Under the tail of a 48 V robot, two copper contacts touch a charging dock at 35 A. They need an insulating carrier.

Use the carrier's middle as datum, x across and y lengthwise, in mm. The contacts are 50 x 60 plates with corners of radius 6 at x ±35, each held by M5 screws at y ±18. At y 0 a copper post, 12 across, runs from each contact up to its cable lug. That joint must stay tight for years, so its clamping force mustn't pass through the insulator. Above lies a steel-framed robot's belly plate with two openings, 30 x 72, at x ±35, and M5 holes at (0, ±30).

The dock's sprung contacts press up and scrape along. Floor dirt, splashes and warm contacts are normal. 400 a year.

The carrier must insulate, stay stiff when warm and not creep under screws. Phenolic laminate does that better than a soft thermoplastic. At 400 a year it is milled to 10 mm from thicker sheet: outline and holes from one side, then the other side faced.

It measures 136 x 80 with corners of radius 8. That covers both belly openings and leaves 8 beyond the contacts' outer edges and 10 beyond their ends. Between the contacts 20 mm of insulator remains, and 6 mm to the heads of the block's own screws, ample at 48 V even with dirt on it.

The posts pass through 12.4 holes with 0.2 clearance all round. Contact, post and lug are therefore clamped metal to metal, and shrinkage of the laminate can't loosen the current's path. Four 5.5 holes take the contacts' own screws, and two more, on the middle line between the contacts, fix the block to the belly plate.

CAD program (build123d, mm):

```python
"""Charge block. Its top, against the belly plate, lies at z = 0."""

from build123d import *

CLEAR = {3: 3.4, 4: 4.5, 5: 5.5, 6: 6.6, 8: 9, 10: 11, 14: 15.5}  # ISO 273 clearance holes
CHARGE_BLOCK = (136, 80, 10)
CONTACT_X, CONTACT_SCREW_Y, CHARGE_SCREW_Y = 35, 18, 30
CONTACT_POST_D = 12
CONTACT_POST_PLAY = 0.4


def pierce(points, diameter):
    """In a sketch: round holes. One at a thread's major diameter is tapped."""
    with Locations(*points):
        Circle(diameter / 2, mode=Mode.SUBTRACT)


def both(half):
    return (-half, half)


CHARGE_SCREWS = [(0, y) for y in both(CHARGE_SCREW_Y)]
CONTACT_POSTS = [(x, 0) for x in both(CONTACT_X)]
CONTACT_SCREWS = [(x, y) for x in both(CONTACT_X) for y in both(CONTACT_SCREW_Y)]

with BuildPart() as insulator:
    with BuildSketch():
        RectangleRounded(*CHARGE_BLOCK[:2], 8)
        pierce(CHARGE_SCREWS + CONTACT_SCREWS, CLEAR[5])
        pierce(CONTACT_POSTS, CONTACT_POST_D + CONTACT_POST_PLAY)
    extrude(amount=-CHARGE_BLOCK[2])

result = insulator.part
```
